A toy robot has a round infrared window in its chest. A trim ring has to fill the gap between window and chest shell. All positions are measured forward from the flat seat inside the shell.

- Chest opening: 24.1 mm across at the seat and 24.0 mm at the skin, which is 4.9 mm forward at the top and slopes back to about 4.1 mm at the bottom. The seat is a land 27.4 mm across.
- Window: 20.0 mm across at the seat, 19.8 mm at 5.3 mm forward, with a domed crown at 7 mm. Its shoulder, 21.8 mm across, stands 1.25 mm behind the seat, backed by a circuit board.
- The ring enters from behind, can't be pulled out at the front, and has no fixings of its own.
- It should stand a little proud of the skin, with no sharp edge.
- 60,000 a year, for indoor use by children.

The ring has to be trapped, so it gets a flange. At 26.8 mm across, this laps the opening by over 1.3 mm all round and still fits the land. It is 1.2 mm thick, which leaves 0.05 mm before the window's shoulder. The shoulder laps the bore's edge by 0.7 mm and keeps the ring in.

The body is 24.0 mm across at the seat and narrows to 23.8 mm, so it slips into the tapering opening. Its bore is 20.4 mm and opens to 20.6 mm, clear of the window. The front stands 6 mm forward, about 1.1 mm proud of the skin at the top and 1.9 mm at the bottom, and both its edges are bevelled.

It is injection moulded in ABS, like a small shell part. The wall thins toward the front from both sides, so a plain mould parted at the flange releases it without slides.

The part in build123d (millimetres):

```python
"""Chest ring."""

from build123d import *

SEAM = 37  # a round face starts at this angle, which doesn't change the ring's shape
DISC_D = 20
DISC_RING = 24


def profile(points, corner=0):
    """A polygon, with its corners rounded if a radius is given."""
    twice_area = sum(a[0] * b[1] - a[1] * b[0] for a, b in zip(points, [*points[1:], points[0]]))
    with BuildSketch() as sketch:
        Polygon(*(points if twice_area > 0 else points[::-1]), align=None)
        if corner:
            fillet(sketch.vertices(), corner)
    return sketch.face()


def turned(points, angle=360, dome=0):
    """A solid of revolution about z, from (radius, z) points. So many of them after the first may lie on one smooth curve."""
    section = profile(list(points))
    if dome:
        section = Face(Wire([Edge.make_spline([Vector(p) for p in points[1:dome + 1]]), *Wire.make_polygon([*points[dome:], *points[:2]], close=False).edges()]))
    return Solid.revolve(Rot(Z=SEAM if angle == 360 else 0) * (Plane.XZ * section), angle, Axis.Z)


r0, r1 = DISC_D / 2 + 0.2, DISC_RING / 2
with BuildPart() as ring:
    add(turned(((r0, -1.2), (r1 + 1.4, -1.2), (r1 + 1.4, 0), (r1, 0), (r1 - 0.1, 5.3), (r1 - 0.7, 6), (r0 + 0.6, 6), (r0 + 0.1, 5.3))))

result = ring.part
```
